Behind the roller of a robot vacuum cleaner, dirt must be led from the floor up to a ramp. Design the strip that bridges the gap.

The seat for it is a flat face on a removable plastic guard, sloping up and backward at 55° to the floor. Datum is the line where its plane meets the guard's underside, 6.0 above the floor.

- The seat is 144 wide, between two side walls, and runs from 0.7 to 4.4 up the slope. The ramp starts at its top.
- The roller's axis is 19.0 from the seat's plane, measured square to it from the datum line. Its bristles reach a radius of 17 and sweep toward the strip.
- The robot drives forward, and the strip will point forward and down. If it touched a hard floor it would dig in.

Expect grit, hair and now and then a door strip. Users wipe it by hand. 60,000 a year.

The strip has to come close to the floor without resting on it, and give way when something hits it. I cut it from EPDM sheet 1 mm thick, which bends and springs back. A flat strip needs no mould.

It hangs 6.3 below the datum line, along the slope. That is 6.3 × sin 55° = 5.2 in height, so it ends 0.8 above the floor. Grit lower than that is left to the bristles and the air.

Upward it covers the seat to its top, at 4.4, where it is glued, and so meets the foot of the ramp. At 1 mm thick its face is 18 from the roller's axis, 1 mm clear of the bristles.

It is 140 long, 2 short of each side wall, so the ends can bend freely. The corners are rounded by 1. A door strip will still push against it, and that needs a test.

The part in CadQuery (millimetres):

```python
"""Lip."""

import cadquery as cq

MOUTH = (-84, 60, 14.5, 45)
LIP_T = 1
LIP = (2 - MOUTH[1], -2 - MOUTH[0], -6.3, 4.4)  # along its slope, from the guard's lower edge; it stays clear of the floor

x0, x1, y0, y1 = LIP

result = (
    cq.Workplane("XY")
    .center((x0 + x1) / 2, (y0 + y1) / 2)
    .rect(x1 - x0, y1 - y0)
    .extrude(LIP_T)
    .edges("|Z")
    .fillet(1)
)
```
